For the key panel of a servo drive I need the printed face that names the keys and frames the digits. It gets rubbed by fingers for years, indoors, at up to 60 °C.

Heights are from the drive's underside, sideways sizes from its centre line. The flat panel is 48.6 mm wide and runs from 132.1 to 176.4. The display, 30.4 x 8.4, is centred at height 163.8. Five round keys of 8 mm stand at (-12.2, 152), (0, 152), (12.2, 152), (-6, 141.4) and (6, 141.4). The holes round them in the panel are 8.5. Keys rise 0.6 above the panel and move 0.25 when pressed. The foot of a protective cover lands on the panel between 132.4 and 133.5 and needs bare plastic there.

Quantity: 20,000 a year.

Polyester film takes print and rubbing, and a steel-rule die cuts outline, window and holes in one stroke for very little tooling.

The film is 0.25 mm thick. A released key then still stands 0.35 mm above it, and a pressed one 0.1 mm, so the finger always feels the key and not the film.

It measures 47 x 42 mm, centred at height 154.7. That leaves 0.8 mm of panel at each side, so a slightly crooked label does not hang over the edge. The lower edge lies at 133.7 mm, just above the place where the cover's foot lands; otherwise the foot would pick at the film each time. Corners have a 0.6 mm radius so that they lift less easily.

The display gets an open window of 31 x 9 mm, so no film dims it. The key holes are 8.5 mm, the same as the panel's, and leave a cap 0.25 mm all round.

The part in OpenSCAD (millimetres):

```openscad
// Overlay.

$fn = 96;

overlay = [47, 42];
overlay_y = 154.7;
overlay_t = 0.25;
overlay_r = 0.6;
display = [30.4, 8.4];
display_y = 163.8;
display_play = 0.6;
key_d = 8;
key_play = 0.25;
keys = [
    [-12.2, 152],   // up
    [0, 152],       // down
    [12.2, 152],    // shift
    [-6, 141.4],    // mode
    [6, 141.4]      // enter
];

linear_extrude(overlay_t)
    difference() {
        translate([0, overlay_y])
            offset(r = overlay_r)
                square([overlay[0] - 2 * overlay_r, overlay[1] - 2 * overlay_r], center = true);
        translate([0, display_y])
            square([display[0] + display_play, display[1] + display_play], center = true);
        for (p = keys)
            translate(p)
                circle(key_d / 2 + key_play);
    }
```
